The underside of a drone's right inner wing, from the fuselage to the boom that carries two lift rotors. It gives the wing its shape and helps to resist twist. Distances are in mm: x out from the aircraft's centre line, y aft from the root's leading edge.

- Section NACA 4415. The chord runs from y 0 to 312 at x 147, and from 16 to 292 at x 555, in straight lines.
- It lies on ribs at x 147 to 149.5, 225, 300, 375, 450 and 553.4 to 555.9, and on a nose piece in front. It meets the upper skin at the trailing edge.
- Outboard of x 556 a connector bay stays open.
- A bolt seat 16 in diameter ends just inside the skin at x 434, y 95. Its M5 bolt goes in from below, and the head, 9.5 in diameter, comes through.
- From y 257 aft the last rib is deeper than the wing and stands out below it.
- A rotor at full thrust twists the wing with 50 N m.
- Rain, and 40 K of warming on carbon tubes that hardly grow.
- 100 needed yearly.

This surface curves only from front to back and tapers in straight lines, so a flat sheet can be wrapped onto it. I use 0.6 mm birch aircraft plywood, laser-cut flat, then bent hot over a form. Plywood hardly grows with heat, so it can be bonded to every rib; a plastic skin would pull at its glue or buckle.

Twist loads the skin in shear. The section encloses about 8,000 mm², so even if the skins took all 50 N m, the stress would be 50,000 / (2 x 8,000 x 0.6) = 5 MPa. The grain runs at 45 degrees, in line with the pull and push that shear makes.

The sheet ends at x 555.5, on the last rib, and leaves the connector bay open. A 17 mm hole lets the bolt's head through, and is 0.5 mm wider all round than the bolt seat. A notch 6 mm wide in the outer rear corner clears the deeper tail of the last rib. The skin is sealed and painted, with the glued faces left bare.

CAD program (FreeCAD, mm):

```python
"""Starboard lower root skin.

x runs to port, so this skin lies at negative x: the brief's x with its sign changed. y runs aft from the root's leading edge, and z up from the chord plane.
"""

import math
import FreeCAD as App
import Part
from FreeCAD import Vector

WING_Z = 527                      # leading edge at the root
BOOM_X, BOOM_Z = 574, 468
BOOM_DROP = WING_Z - BOOM_Z
WING_PLY = 0.6
RIM = 0.085                       # each skin stops this far short of its seam
ROOT_X, ROOT_CHORD = 147, 312
SEAM_X = 594.8                    # the inner wing's straight taper ends here; this lower skin stops sooner, at 555.5
WING = ((570, 15.5, 292), (660, 22, 284.5), (800, 37, 273), (900, 53, 264), (995, 75, 256), (1070, 106, 248), (1127, 140, 241), (1170, 184, 236), (1205, 227, 233))
WING_FOIL, CREST = (0.15, 0.04), 0.4                           # thickness and camber, and the camber's share of the chord: NACA 4415
JOINER_Y = 95
JOINER_L = 880
PLUG_L = 12
BOLT_SEAT_D = 16
WING_BOLT_X = JOINER_L / 2 - PLUG_L / 2
PLATE_W = 48
REAR_PLATE_FROM = (257, 12)
HARDPOINT_W = 36
SKIN_GAP = 0.15


def faired(rows):
    """The rows as a smooth function of a share, 0 to 1, of the way through them."""
    steps = [math.hypot(b[0] - a[0], 3 * (b[1] - a[1]), 3 * (b[2] - a[2])) for a, b in zip(rows, rows[1:])]
    run = [0]
    for step in steps:
        run.append(run[-1] + step)
    rates = [[(v - u) / h for u, v in zip(a, b)] for a, b, h in zip(rows, rows[1:], steps)]
    slopes = [rates[0], *rates]
    for _ in range(30 * (len(rows) > 2)):       # relaxed until the curvature is the same on both sides of each row
        inner = [[(3 * (p * k + q * h) - k * u - h * v) / (2 * (h + k)) for p, q, u, v in zip(a, b, before, after)]
                 for a, b, h, k, before, after in zip(rates, rates[1:], steps, steps[1:], slopes, slopes[2:])]
        first, last = ([(3 * p - u) / 2 for p, u in zip(rates[k], inner[k])] for k in (0, -1))
        slopes = [first, *inner, last]

    def row(share):
        k = min(max(sum(r <= share * run[-1] for r in run) - 1, 0), len(steps) - 1)
        t, h = (share * run[-1] - run[k]) / steps[k], steps[k]
        return [(1 + 2 * t) * (1 - t) ** 2 * a + t * (1 - t) ** 2 * h * p + t * t * (3 - 2 * t) * b + t * t * (t - 1) * h * q
                for a, b, p, q in zip(rows[k], rows[k + 1], slopes[k], slopes[k + 1])]
    return row


def edges_at(rows, station):
    """y of the leading and trailing edges at a station."""
    row = faired(rows)
    low, high = 0, 1
    for _ in range(40):
        middle = (low + high) / 2
        low, high = (middle, high) if row(middle)[0] < station else (low, middle)
    return row(low)[1:]


def grown(surface, s, t, grow):
    """The point (s, t) of a surface, moved out along its normal."""
    step = 1e-4
    normal = (surface(s + step, t) - surface(s - step, t)).cross(surface(s, t + step) - surface(s, t - step))
    return surface(s, t) + normal * (grow / normal.Length)


INNER_WING = ((ROOT_X, 0, ROOT_CHORD), (SEAM_X, *edges_at(WING, SEAM_X)))
DIP, TRAIL_GAP = 0.3, 0.05        # each side's mould line runs on past the seam at the nose, and ends just clear of it at the trailing edge


def foil(lead, trail, q):
    """A point of the lower mould line: y, and depth from the seam. q is the root of the share of the chord."""
    thickness, camber = WING_FOIL
    chord, share = trail - lead, q * q
    form = 5 * thickness * (0.2969 * q - 0.126 * share - 0.3516 * share ** 2 + 0.2843 * share ** 3 - 0.1036 * share ** 4)
    arch = 1 - ((share - CREST) / (CREST if share < CREST else 1 - CREST)) ** 2
    return lead + chord * share, chord * (form - camber * arch) - DIP + (DIP + TRAIL_GAP) * share


def foil_lines(grow):
    """The points of the wing's lower side at its two end sections, grown from its mould line."""
    row = faired(INNER_WING)

    def surface(s, q):
        x, lead, trail = row(s)
        return Vector(x, *foil(lead, trail, q))

    lines = []
    for s in (0, 1):
        points = [grown(surface, s, 1.01 * (0.4 * k / 30 + 0.6 * (k / 30) ** 2), grow) for k in range(31)]
        lines.append([Vector(surface(s, 0).x, p.y, -p.z) for p in points])
    return lines


def space_above(grow):
    """The solid from an offset of the lower side up past the seam."""
    sections = []
    for points in foil_lines(grow):
        curve = Part.BSplineCurve()
        curve.interpolate(Points=points, Parameters=[k / 30 for k in range(31)])
        first, last = points[0], points[-1]
        top = Part.makePolygon([last, Vector(last.x, last.y, 100), Vector(first.x, first.y, 100), first])
        sections.append(Part.Wire([curve.toShape(), *top.Edges]))
    return Part.makeLoft(sections, True, True)


def root_trim():
    """What is kept of the plywood skin, in plan. It ends on the inboard boom rib, and leaves the boom socket's bay open."""
    start, stop = ROOT_X + SKIN_GAP, BOOM_X - HARDPOINT_W / 2 - 0.5
    x, y, r = BOOM_X - PLATE_W / 2 - 0.5, REAR_PLATE_FROM[0] - 1, 1.6
    z = -RIM
    outline = Part.makePolygon([
        Vector(x, y + r, z),
        Vector(x, edges_at(INNER_WING, x)[1], z),
        Vector(start, edges_at(INNER_WING, start)[1], z),
        Vector(start, -30, z),
        Vector(stop, -30, z),
        Vector(stop, y, z),
        Vector(x + r, y, z),
    ])
    bend = r * (1 - math.sqrt(0.5))
    corner = Part.Arc(Vector(x + r, y, z), Vector(x + bend, y + bend, z), Vector(x, y + r, z)).toShape()
    trim = Part.Face(Part.Wire([*outline.Edges, corner])).extrude(Vector(0, 0, -BOOM_DROP))
    bolt_seat = Part.makeCylinder(BOLT_SEAT_D / 2 + 0.5, BOOM_DROP + 2, Vector(WING_BOLT_X, JOINER_Y, -BOOM_DROP - 1))
    return trim.cut(bolt_seat)


def make_port_lower_root_skin():
    return root_trim().common(space_above(WING_PLY)).cut(space_above(0))


piece = make_port_lower_root_skin()

result = piece.mirror(Vector(0, 0, 0), Vector(1, 0, 0))
Part.show(result)
```
